This is the floor of a benchtop vacuum oven's sheet cabinet, 660 wide and 400 mm deep. Measure x right, y back and z up from the cabinet's lower left front corner.

- Four feet with M8 studs sit at x 40 and 620, y 20 and 363. Oven and samples weigh 89 kg; one foot may take 600 N (estimate).
- Front and rear frames stand on the floor. The rear one reaches forward to y 375, the front one's left return back to y 9.
- The right wall's inner face is at x 659. A hinge angle fills that front corner back to y 29.
- A removable left panel, flush with x 0, starts at z 21.5.
- Two cross rails at y 65 and 235 carry the chamber. Screws with 12 mm heads enter them from below at x 278 and 544.
- The electrical bay, x 0 to 150, draws cool air from below.
- 1,000 a year.

The floor has to pass 89 kg into four studs and give the walls something to be welded to. I cut it from 1.5 mm DC01 and fold it, then powder coat the welded cabinet. Under a foot's nut, 1.5 mm sees 2.25 times less bending stress than 1 mm would.

The left edge rises 21 mm, which leaves a 0.5 mm seam under the panel, and a 10 mm lip stiffens it. The lip stops at y 10 and y 373 to clear both frames. The right edge rises 20.5 mm inside the side wall, but only from y 31, because the hinge angle occupies the corner in front.

Holes of 9 mm take the foot studs. Four slots, 32 x 14, let the chamber's screws through, with 1 mm on each side of a 12 mm head. Eighteen slots of 60 x 3 feed air to the electrical bay and are too narrow for a finger.

CAD program (build123d, mm):

```python
"""Base."""

from build123d import *

SKIN, PLATE, BEND_R = 1, 1.5, 1  # the two steel sheets and their inner bend radius
RELIEF = 1
CLEAR = {3: 3.4, 4: 4.5, 5: 5.5, 6: 6.6, 8: 9}  # clearance holes
WIDTH = 660
DEPTH = 400
STRIP, POST, SEAM = 21, 9, 0.5  # what shows of shell, base and front frame round the left panel
FLANGE, LIP = 24, 10
REAR_Y = DEPTH - SKIN  # outer face of the rear frame
LIP_END = REAR_Y - FLANGE - 2 * RELIEF
FOOT_D = 40
FOOT_STUD = 8
FOOT_X, FOOT_Y = (40, WIDTH - 40), (FOOT_D / 2, DEPTH - 37)  # the front pair stands at the base's edge, against the open door's weight
FEET = [(x, y) for x in FOOT_X for y in FOOT_Y]
ACCESS_SLOT = (32, 14)
INTAKE_AT, INTAKE_SLOT, INTAKE_PITCH, INTAKE_SLOTS = (65, 135), (60, 3), 8, 18  # cool air for the electrical bay
DOOR_W = 498
AXIS_X = WIDTH - DOOR_W / 2
HINGE_ANGLE_LEG = 28
LEG_Y = 150
LEG_BOLT_X = 133
LEG_BOLTS = (-85, 85)
X, Y, Z = (1, 0, 0), (0, 1, 0), (0, 0, 1)
CUT, MIDDLE = Mode.SUBTRACT, [(0, 0)]


def prism(sketch, axis, start, end, mode=Mode.ADD):
    plane = {X: Plane.YZ.offset(start), Y: Plane.XZ.offset(-start), Z: Plane.XY.offset(start)}[axis]
    extrude(plane * sketch, amount=end - start, dir=axis, mode=mode)


def rounds(axis, start, end, d, places=MIDDLE, mode=Mode.ADD):
    with BuildSketch() as sketch:
        with Locations(*places):
            Circle(d / 2)
    prism(sketch.sketch, axis, start, end, mode)


def holes(axis, start, end, d, places=MIDDLE):
    rounds(axis, start, end, d, places, CUT)


def block(xs, ys, zs, mode=Mode.ADD):
    with Locations((min(xs), min(ys), min(zs))):
        Box(*(abs(b - a) for a, b in (xs, ys, zs)), align=Align.MIN, mode=mode)


def fold(axis, start, end, t, *corners, r=BEND_R):
    """Bent sheet. The corners lie on one face, with the metal on their left; a third value is that bend's own inner radius."""
    face = [Vector(c[:2]) for c in corners]
    ways = [(b - a).normalized() for a, b in zip(face, face[1:])]
    lefts = [Vector(-w.Y, w.X) for w in ways]
    other = [p + (a + b) * (t / (1 + a.dot(b))) for p, a, b in zip(face, lefts[:1] + lefts, lefts + lefts[-1:])]
    with BuildSketch() as section:
        Polygon(*face, *other[::-1], align=None)
        for k in range(1, len(face) - 1):
            radius = corners[k][2] if len(corners[k]) > 2 else r
            inner, outer = (other[k], face[k]) if ways[k - 1].cross(ways[k]).Z > 0 else (face[k], other[k])
            fillet(section.vertices().sort_by_distance(inner)[0], radius)
            fillet(section.vertices().sort_by_distance(outer)[0], radius + t)
    prism(section.sketch, axis, start, end)


def stop_lip(t, edge, way):
    """Ends the lip beside the left panel short of both frames, where the strip runs out flat."""
    root = edge + way * (t + BEND_R + RELIEF)
    for end, lip, flat in ((0, POST + RELIEF, POST), (DEPTH, LIP_END, LIP_END + RELIEF)):
        block((0, LIP), (end, lip), (edge, root), CUT)
        block((0, t), (end, flat), (edge, root))


right, notch = WIDTH - SKIN, HINGE_ANGLE_LEG + 2 * SKIN
root = right - PLATE - BEND_R - RELIEF
with BuildPart() as base:
    fold(Y, 0, DEPTH, PLATE, (LIP, STRIP), (0, STRIP), (0, 0), (right, 0), (right, STRIP - SEAM))
    stop_lip(PLATE, STRIP, -1)
    block((root, right), (0, notch + RELIEF), (0, STRIP), CUT)  # the upstand starts behind the hinge angle
    block((root, right), (0, notch), (0, PLATE))
    holes(Z, 0, PLATE, CLEAR[FOOT_STUD], FEET)
    with BuildSketch():  # the legs' screws go in through these
        with Locations(*[(AXIS_X + s * LEG_BOLT_X, LEG_Y + y) for s in (-1, 1) for y in LEG_BOLTS]):
            SlotOverall(*ACCESS_SLOT)
    extrude(amount=PLATE, mode=CUT)
    with BuildSketch():
        with Locations(INTAKE_AT):
            with GridLocations(0, INTAKE_PITCH, 1, INTAKE_SLOTS):
                SlotOverall(*INTAKE_SLOT)
    extrude(amount=PLATE, mode=CUT)

result = base.part
```
